A wafer lift of up to 7 kg hangs by this plate, which closes the top of its frame; 200 are needed a year. From the lift axis, it lies on a 9.5 mm back plate, 43 mm behind and reaching 83.5 mm left and 62.5 mm right, with 4 mm locating pins 1.5 mm right and 70.5 mm left, and on a 9.5 mm rib that starts 29 mm right. Two 8 mm guide rods, 25 mm in front and behind, reach 11.3 mm into it and push sideways with 160 N together, a buffer round the rear rod presses up with 750 N, a 27 mm bellows moves through on the axis, and two 12 mm wide risers stand on top, centred 77.2 mm left and 51.8 mm right, each with a 4 mm pin 8 mm behind the axis; between them a key must reach chamber bolts on a 61 mm square. Two M4 screws hold each riser down, 45.5 mm in front of the axis and 28.5 mm behind, and two more, 12.3 mm in front and 39.3 mm behind, pass up through plate and riser into the chamber plate above. Two cable clips hang below on M4 screws, 41 mm in front, 40 mm left and 43.8 mm right.

The plate must hold the rods upright, carry the risers and leave the space above it free for a key. It is milled from 6061-T6, 146 x 109.5 x 12.7 mm.

Both rod holes are 8 mm H7 and are cut in one set-up with the sockets for the back plate's pins, so the rods take their place from those pins. One socket is round and the other a slot along the plate, so a small error in the pins' spacing can't jam it. The rods bear lightly: 80 N / (8 x 11 mm) = 0.9 MPa each.

The 31 mm centre hole leaves 2 mm round the bellows. The two screws into the rib have their heads sunk 4.5 mm, since one lies almost under a chamber bolt, where the key works; 8.2 mm of plate remains beneath them. The three screws into the back plate lie 21 mm or more from the bolts, and their heads stand on the surface.

CAD program (OpenSCAD, mm):

```openscad
// Top plate. x runs right from its left edge, y = 0 is the back plate's front face, with y rising to the rear,
// and z = 0 is the underside; the lift axis stands at (LIFT_X, LIFT_Y).

$fn = 96;

FRAME_W = 146;
FRAME_D = 100;
WALL_T = 9.5;    // back plate and rib
PLATE_T = 12.7;  // cross plates
CORNER = 3.2;
SLIP = 0.02;
LEAD_IN = 0.4;
RIB_X = 112.5;
RIB_MID = RIB_X + WALL_T / 2;
TOP_SCREWS_X = [25, 65, 100];
TOP_SCREWS_Y = [-73.5, -30];
TOP_DOWELS_X = [85, 13];
DOWEL_D = 4;
DOWEL_PROUD = 4.5;
DOWEL_ROOM = 1.5;
DOWEL_SLOT = 2;
DOWEL_SOCKET = DOWEL_PROUD + DOWEL_ROOM;
SPARE_HOLES = [[59, -79.5], [59, -22.5]];
LIFT_X = 83.5;
LIFT_Y = -43;
ROD_D = 8;
ROD_OFFSET = 25;
RODS = [[LIFT_X, LIFT_Y - ROD_OFFSET], [LIFT_X, LIFT_Y + ROD_OFFSET]];
RISERS_X = [6.3, 135.3];
RISER_SCREWS_Y = [-88.5, -14.5];
CHAMBER_SCREWS_Y = [-55.3, -3.7];
RISER_DOWEL_Y = -35;  // two pins in line in each riser put the chamber plate's boss on the lift axis
PORT_D = 31;
P_CLIPS_X = [43.5, 127.3];
P_CLIP_Y = -84;
CLEAR_M3 = 3.4;
CLEAR_M4 = 4.5;
RECESS_D = 8;
RECESS_DEPTH = 4.5;

eps = 0.01;
THROUGH = PLATE_T + eps;

LIFT_AXIS = [[LIFT_X, LIFT_Y]];
CHAMBER_SCREWS = [for (x = RISERS_X, y = CHAMBER_SCREWS_Y) [x, y]];
RISER_SCREWS = [for (x = RISERS_X, y = RISER_SCREWS_Y) [x, y]];
RISER_DOWELS = [for (x = RISERS_X) [x, RISER_DOWEL_Y]];
TOP_SCREWS = [for (x = TOP_SCREWS_X) [x, WALL_T / 2]];
SUNK_TOP_SCREWS = [for (y = TOP_SCREWS_Y) [RIB_MID, y]];  // flush, out of the way of the chamber bolts
TOP_DOWELS = [for (x = TOP_DOWELS_X) [x, WALL_T / 2]];
P_CLIP_SCREWS = [for (x = P_CLIPS_X) [x, P_CLIP_Y]];

// The cutters sink along -z from a face at z = 0; these two put them on the plate.
module from_top() {
    translate([0, 0, PLATE_T]) children();
}

module from_below() {
    mirror([0, 0, 1]) children();
}

// Through or flat-bottomed holes; a through thread is one at its major diameter.
module bore(points, d, depth) {
    for (p = points)
        translate([p[0], p[1], -depth])
            cylinder(d = d, h = depth + eps);
}

// Blind holes that end in a 118 degree point.
module drill(points, d, depth) {
    for (p = points)
        translate(p)
            rotate_extrude()
                polygon([
                    [0, -depth - d / 2 / tan(59)],
                    [d / 2, -depth],
                    [d / 2, eps],
                    [0, eps]
                ]);
}

// Holes for sunk M4 cap screws.
module counterbore(points, through) {
    bore(points, CLEAR_M4, through);
    bore(points, RECESS_D, RECESS_DEPTH);
}

module lead_in(points, d, size = LEAD_IN) {
    for (p = points)
        translate([p[0], p[1], -size - eps])
            cylinder(r1 = d / 2 - eps, r2 = d / 2 + size + eps, h = size + 2 * eps);
}

// Leaves a pin free along x.
module dowel_slot(point) {
    hull()
        for (side = [-1, 1])
            bore([point + [side * DOWEL_SLOT / 2, 0]], DOWEL_D + SLIP, DOWEL_SOCKET);
}

// A slip hole, and a slot for the second pin.
module dowel_sockets(hole, slot) {
    drill([hole], DOWEL_D + SLIP, DOWEL_SOCKET);
    dowel_slot(slot);
}

module blank() {
    linear_extrude(PLATE_T)
        polygon([
            [CORNER, -FRAME_D],
            [FRAME_W - CORNER, -FRAME_D],
            [FRAME_W, -FRAME_D + CORNER],
            [FRAME_W, WALL_T],
            [0, WALL_T],
            [0, -FRAME_D + CORNER]
        ]);
}

module plate() {
    difference() {
        blank();
        from_top() {
            bore(LIFT_AXIS, PORT_D, THROUGH);
            bore(RODS, ROD_D, THROUGH);  // H7
        }
        from_below() lead_in(RODS, ROD_D);
        from_top() {
            bore(concat(TOP_SCREWS, CHAMBER_SCREWS), CLEAR_M4, THROUGH);
            counterbore(SUNK_TOP_SCREWS, THROUGH);
            bore(concat(RISER_SCREWS, P_CLIP_SCREWS), 4, THROUGH);
            bore(SPARE_HOLES, CLEAR_M3, THROUGH);
        }
        from_below() dowel_sockets(TOP_DOWELS[0], TOP_DOWELS[1]);
        from_top() drill(RISER_DOWELS, DOWEL_D + SLIP, DOWEL_SOCKET);
    }
}

plate();
```
